This is the lower shell of a portable survey boat that floats 33 kg in silty water and sun, 150 a year; x runs forward from the stern, y sideways, z up from the propeller ducts' lowest point. The deck lands on it at z 202.5, inside a rim of half-width 232 at x 2 and 252 at x 530, with its bow at x 1,050; two thrusters hang from level faces at z 163, centred on x 168, y ±184, each with a 24 mm stud, four M5 screws at ±30 by ±8 that thread into an aluminium plate, 86 by 91 mm, bonded inside the hull, and 175 N of thrust at z 50. A 180 mm instrument well opens in a level floor at z 68, x 520, M5 handle screws stand at x 328 and 514, y ±233, a 12 mm towing sleeve at x 1,031 (330 N on a handle or the sleeve), and M12 drains at the transom, z 150, and in the floor at x 644, y 78.

A one-metre shell with compound curves, 150 times a year, suits vacuum forming: one tool, and every hole routed or drilled afterwards. ASA stands sun and water. The skin is drawn at 3.5 mm, and its sides, keels and wings all taper so that it leaves the tool. The sheet thins as it stretches: amidships 244 mm of half-width becomes about 380, so it must start at 3.5 × 380 / 244 = 5.5 mm, and it still ends thinner than 3.5 where it is drawn deepest.

The wings widen the hull at the waterline and give the thrusters their level faces. Each thruster puts 175 × 0.113 = 20 N m into the skin there, so thruster and inner plate clamp the skin between them and spread the load, and the skin is pierced only by a 25 mm hole and four of 5.5.

The floor is level from about x 405 to 914 and rises at about 10° toward the stern, so that the water closes behind the boat. Two hollow side keels reach z 58, 10 mm below the instrument opening.

The flange stops 8.5 mm inside the rim's outline, so the deck's turned-down edge covers it.

The part in CadQuery (millimetres):

```python
"""Hull."""

import math
import cadquery as cq

WALL = 3.5
RIM_Z = 206
JOINT_Z = RIM_Z - WALL
UNDER_RIM_Z = RIM_Z - 2 * WALL
RIM_PLAN = (2, 232, 530, 252, 1055, 60, 18)  # the shells lap by 12 at the narrowest
SHEER_PLAN, CHINE_PLAN = (40, 118, 570, 215, 1034, 30, 18), (54, 96, 660, 168, 938, 30, 18)
BOTTOM_PLAN, BILGE_PLAN = (405, 104, 700, 114, 914, 40, 25), (-30, 200, 640, 250, 1040, 40, 25)
WING_PLAN = (34, 212, 470, 225, 1005, 34, 40)
WING_DRAFT = 7
SHEER_Z, BILGE_Z, KEEL_Z, SHELF_Z, FIN_Z, FIN_ROOT_Z = 212, 142, 68, 163, 58, 150
WING_LINE = [(-20, SHELF_Z), (217, SHELF_Z, 14), (234, 145, 30), (330, 133, 300), (690, 124, 30), (780, 195)]  # x, z, radius
FIN_LINE = [(285, 156), (425, FIN_Z, 110), (628, FIN_Z, 22), (716, 156)]
FIN_SECTION, FIN_INSET = [(168, 40), (116, 150), (116, 270), (300, 270), (300, 40)], 3  # inner face
CHINE_R = 12
WING_R = 9
FIN_R = 10
WING_BLEND = 7
FIN_BLEND = 4
FLANGE_BLEND = 2.5
FLANGE_INSET = 8.5
CLEAR = {3: 3.4, 4: 4.5, 5: 5.5, 6: 6.6, 12: 12.5, 16: 16.5}
HANDLE_X = 421
HANDLE_Y = 233
HANDLE_PITCH = 186
EYE_X = 1031
EYE_SLEEVE = 12
DRAIN_Z = 150
WELL_X = 520
WELL_BORE = 180
POD_X = 16
POD_Y = 184
STRUT_Z = 152
STRUT_BOLTS = [(a * 30, b * 8) for a in (-1, 1) for b in (-1, 1)]
PILOT_HOLE = 25
STRUT_X = POD_X + STRUT_Z
BILGE_DRAIN_X = 644
BILGE_DRAIN_Y = 78


def boat_plan(z, sizes, inset=0):
    """A waterline: a square stern and two arcs a side."""
    stern, stern_half, widest, half, bow, stern_r, bow_r = sizes
    edges = []
    for side in (1, -1):
        middle = cq.Vector(widest, side * half, 0)
        edges.append(cq.Edge.makeTangentArc(middle, cq.Vector(-1, 0, 0), cq.Vector(stern, side * stern_half, 0)))
        edges.append(cq.Edge.makeTangentArc(middle, cq.Vector(1, 0, 0), cq.Vector(bow, 0, 0)))
    edges.append(cq.Edge.makeLine(cq.Vector(stern, -stern_half, 0), cq.Vector(stern, stern_half, 0)))
    wire = cq.Wire.assembleEdges(edges)
    wire = wire.fillet2D(stern_r, sorted(wire.Vertices(), key=lambda v: v.X)[:2])
    wire = wire.fillet2D(bow_r, [max(wire.Vertices(), key=lambda v: v.X)])
    if inset:
        wire = wire.offset2D(-inset, "arc")[0]
    return cq.Workplane("XY", obj=wire.moved(cq.Location(cq.Vector(0, 0, z)))).toPending()


def outline(plane, corners, inset=0):
    """A polygon; a third number rounds that corner."""
    wire = cq.Wire.makePolygon([cq.Vector(c[0], c[1], 0) for c in corners], close=True)
    for x, y, *radius in corners:
        if radius:
            corner = min(wire.Vertices(), key=lambda v: math.hypot(v.X - x, v.Y - y))
            wire = wire.fillet2D(radius[0], [corner])
    if inset:
        wire = wire.offset2D(-inset, "intersection")[0]
    return cq.Workplane(plane, obj=wire.moved(cq.Location(cq.Plane.named(plane)))).toPending()


def creases(part, low=-1000, high=1000):
    """The sharp edges between two heights."""
    faces = {}
    for face in part.faces().vals():
        for edge in face.Edges():
            faces.setdefault(edge, []).append(face)
    sharp = []
    for edge, pair in faces.items():
        if len(pair) == 2:
            middle = edge.positionAt(0.5)
            if low < middle.z < high and math.degrees(pair[0].normalAt(middle).getAngle(pair[1].normalAt(middle))) > 6:
                sharp.append(edge)
    return sharp


def hull_body(w):
    def side_view(line):
        return outline("XZ", [*line, (line[-1][0], 260), (line[0][0], 260)], w).extrude(300, both=True)

    wings = boat_plan(SHEER_Z, WING_PLAN, w).extrude(-110, taper=WING_DRAFT).intersect(side_view(WING_LINE))
    wings = wings.newObject(creases(wings, high=SHEER_Z - 1)).fillet(WING_R - w)

    fins = (
        boat_plan(SHEER_Z, WING_PLAN, w + FIN_INSET)
        .extrude(-160, taper=WING_DRAFT)
        .intersect(side_view(FIN_LINE))
        .intersect(outline("YZ", FIN_SECTION, w).extrude(900))
        .cut(cq.Workplane("XY", origin=(0, 0, FIN_ROOT_Z)).box(2400, 1000, 200, centered=(True, True, False)))
    )
    fins = fins.newObject(creases(fins, high=FIN_ROOT_Z - 1)).fillet(FIN_R - w)
    fins = fins.mirror("XZ", union=True)

    keel = boat_plan(KEEL_Z + w, BOTTOM_PLAN, w / 4).val()
    bilge = boat_plan(BILGE_Z + w, BILGE_PLAN, w / 4)
    bottom = cq.Workplane(obj=cq.Solid.makeLoft([keel, bilge.val()], True)).union(bilge.extrude(120))

    sheer = boat_plan(SHEER_Z, SHEER_PLAN, 1.06 * w).val()
    chine = boat_plan(KEEL_Z - 4, CHINE_PLAN, 1.06 * w).val()
    hull = cq.Workplane(obj=cq.Solid.makeLoft([sheer, chine], True)).intersect(bottom)
    hull = hull.newObject(creases(hull, KEEL_Z + w + 0.5, SHEER_Z - 1)).fillet(CHINE_R - w)
    for feature, blend in ((wings, WING_BLEND), (fins, FIN_BLEND)):
        hull = hull.union(feature)
        edges = [e for e in creases(hull, high=SHEER_Z - 1) if abs(e.positionAt(0.5).z - KEEL_Z - w) > 0.01]
        hull = hull.newObject(edges).fillet(blend + w)
    hull = hull.union(
        cq.Workplane("XY", origin=(RIM_PLAN[4] / 2, 0, JOINT_Z - WALL + w))
        .box(1140 + w, 580 + w, 30 + w, centered=(True, True, False))
    )
    edges = [
        e
        for e in creases(hull, JOINT_Z - WALL - 0.1, JOINT_Z + 0.1)
        if abs(e.positionAt(0.5).y) < 280 and 0 < e.positionAt(0.5).x < RIM_PLAN[4]
    ]
    return hull.newObject(edges).fillet(FLANGE_BLEND + w)


TRANSOM_RAKE = (CHINE_PLAN[0] - SHEER_PLAN[0]) / (SHEER_Z - KEEL_Z + 4)
DRAIN = cq.Plane((SHEER_PLAN[0] + TRANSOM_RAKE * (SHEER_Z - DRAIN_Z), 0, DRAIN_Z), (0, 1, 0), (-1, 0, -TRANSOM_RAKE))
BILGE_DRAIN = cq.Plane((BILGE_DRAIN_X, BILGE_DRAIN_Y, KEEL_Z), (0, 1, 0), (0, 0, -1))
POD_HOLES = [(STRUT_X + x, s * POD_Y + y, d) for s in (-1, 1) for places, d in (([(0, 0)], PILOT_HOLE), (STRUT_BOLTS, CLEAR[5])) for x, y in places]
RIM_HOLES = [(HANDLE_X + a * HANDLE_PITCH / 2, s * HANDLE_Y, CLEAR[5]) for s in (-1, 1) for a in (-1, 1)] + [(EYE_X, 0, EYE_SLEEVE + 0.2)]

hull = (
    hull_body(0)
    .cut(hull_body(WALL))
    .intersect(boat_plan(FIN_Z - 10, RIM_PLAN, FLANGE_INSET).extrude(SHEER_Z))
)
for z, holes in ((KEEL_Z, [(WELL_X, 0, WELL_BORE)]), (SHELF_Z, POD_HOLES), (UNDER_RIM_Z, RIM_HOLES)):
    cutters = cq.Workplane("XY", origin=(0, 0, z - 1))
    for x, y, d in holes:
        cutters = cutters.moveTo(x, y).circle(d / 2)
    hull = hull.cut(cutters.extrude(WALL + 2))
for plane in (DRAIN, BILGE_DRAIN):
    hull = hull.cut(cq.Workplane(plane).circle(CLEAR[12] / 2).extrude(-2 * WALL))  # drains

result = hull
```
